Once the connector has been slid into a stacked SFP cage from behind, something must close the shield there and keep the connector in. The cage is 14.5 wide and 24.2 high from roof to board; measured from a plane 0.1 behind its rear edges (x) and the roof's outside (z), it has barbs 1.6 wide, 1.4 long and 0.3 high at x = 2.3, z = 4.7 and 17.4 on both sides and at x = 2.9 in the middle of the roof, and lugs 1.7 wide point rearward at z = 12.1 on each side and in the middle of the roof. A module can push the connector back with 40 N, a pull on the latch can drag the cage forward against it with up to 180 N, the board can have plated 1.05 mm holes beneath, and the yearly need is 200,000.

The cover is a 0.25 nickel silver stamping, nickel plated, with three flanges 5.0 long that slide over the cage with 0.05 of play. Five windows drop over the barbs. If all of a 180 N pull comes through them, the barb tips bear with 180 / (5 x 1.6 x 0.25) = 90 MPa.

Three slots take the cage's lugs and locate the cover. The corners between the flanges stay open and the flange ends are slanted, so the die folds three sides without a drawn corner.

Three pins at a pitch of 3.9 continue the rear wall into the board and ground the shield there. Their eyes are about 1.2 wide for 1.05 holes. The rear wall also has eight round vents of 2.0.

The model, in CadQuery:

```python
"""Rear cover."""

import cadquery as cq

T, R = 0.25, 0.25  # sheet, and its inside bend radius
PORT_W = 14.0
W = PORT_W + 2 * T
H = 24.2
MID = H / 2
LAP = 0.05  # play under a flange and in a slot
LUG_W = 1.7  # the cage's lugs, which locate the cover
VENT = 2.0
COVER_VENT_PITCH = 8.1
COVER_PIN_PITCH = 3.9
PIN_H = 2.8
PIN_BULGE = 1.3
PIN_SIDE = ((0.35, 0), (0.35, 0.25, 0.2), (0.74, PIN_BULGE, 1.8), (0.12, PIN_H, 0.1))
PIN_EYE = ((0, 0.1, 0.11), (0.37, PIN_BULGE, 1.5), (0, 2.5, 0.11), (-0.37, PIN_BULGE, 1.5))
COVER_FLANGE, COVER_CORNER = 5.0, 0.45
SIDE_FLANGE_ZS, ROOF_FLANGE_W = (2.05, 23.6), 9.8  # the flanges' free edges
COVER_BARB_X, COVER_BARB_ZS, ROOF_BARB_X, COVER_BARB = 2.3, (4.7, 17.4), 2.9, (1.6, 1.4)


def outline(*corners):
    """A face through corners (u, v) or (u, v, radius)."""
    face = cq.Sketch().polygon([c[:2] for c in (*corners, corners[0])])
    for u, v, r in [c for c in corners if len(c) == 3]:
        face = face.reset().vertices(cq.selectors.NearestToPointSelector((u, v, 0))).fillet(r)
    return face.reset()


def symmetric(side):
    return outline(*side, *[(-u, *rest) for u, *rest in reversed(side)])


def cage_pin():
    plane = cq.Workplane("YZ", origin=(0, 0, H))
    eye = plane.placeSketch(outline(*PIN_EYE)).extrude(-T)
    return plane.placeSketch(symmetric(PIN_SIDE)).extrude(-T).cut(eye)


half, outside = W / 2 - COVER_CORNER, W / 2 + LAP + T
inside = outside - T

channel = outline(
    (COVER_FLANGE, -outside),
    (-T, -outside, R + T),
    (-T, outside, R + T),
    (COVER_FLANGE, outside),
    (COVER_FLANGE, inside),
    (0, inside, R),
    (0, -inside, R),
    (COVER_FLANGE, -inside),
)
cover = cq.Workplane("XY", origin=(0, 0, COVER_CORNER)).placeSketch(channel).extrude(H - COVER_CORNER)

# flange over the roof
roof = outline(
    (-T, COVER_CORNER),
    (-T, -LAP - T, R + T),
    (COVER_FLANGE, -LAP - T),
    (COVER_FLANGE, -LAP),
    (0, -LAP, R),
    (0, COVER_CORNER),
)
cover = cover.union(cq.Workplane("XZ").placeSketch(roof).extrude(half, both=True))

# slanted ends of the flanges
for corner, end in zip((COVER_CORNER, H), SIDE_FLANGE_ZS):
    cover = cover.cut(
        cq.Workplane("XZ")
        .polyline([(R, corner), (COVER_FLANGE, corner), (COVER_FLANGE, end)])
        .close()
        .extrude(outside, both=True)
    )
for s in (-1, 1):
    cover = cover.cut(
        cq.Workplane("XY")
        .polyline([(R, s * half), (COVER_FLANGE, s * half), (COVER_FLANGE, s * ROOF_FLANGE_W / 2)])
        .close()
        .extrude(-LAP - T)
    )

# slots for the shell's lugs, and vents
cover = cover.cut(
    cq.Workplane("YZ", origin=(-T, 0, MID))
    .pushPoints([(0, -MID)])
    .rect(LUG_W + 2 * LAP, 2 * COVER_CORNER)
    .pushPoints([(-outside, 0), (outside, 0)])
    .rect(2 * (outside - half), LUG_W + 2 * LAP)
    .rarray(COVER_VENT_PITCH, COVER_VENT_PITCH, 2, 3)
    .circle(VENT / 2)
    .rarray(COVER_VENT_PITCH, COVER_VENT_PITCH, 1, 2)
    .circle(VENT / 2)
    .extrude(T + COVER_CORNER)
)

pin = cage_pin()
for y in (-COVER_PIN_PITCH, 0, COVER_PIN_PITCH):
    cover = cover.union(pin.translate((0, y, 0)))

# the windows by which the flanges snap over the shell's barbs
window_w, window_l = COVER_BARB[0] + 4 * LAP, COVER_BARB[1] + 2 * LAP
cover = cover.cut(
    cq.Workplane("XZ")
    .pushPoints([(COVER_BARB_X, z) for z in COVER_BARB_ZS])
    .rect(window_l, window_w)
    .extrude(outside + T, both=True)
)
cover = cover.cut(
    cq.Workplane("XY", origin=(ROOF_BARB_X, 0, 0)).rect(window_l, window_w).extrude(-2 * T)
)

result = cover
```
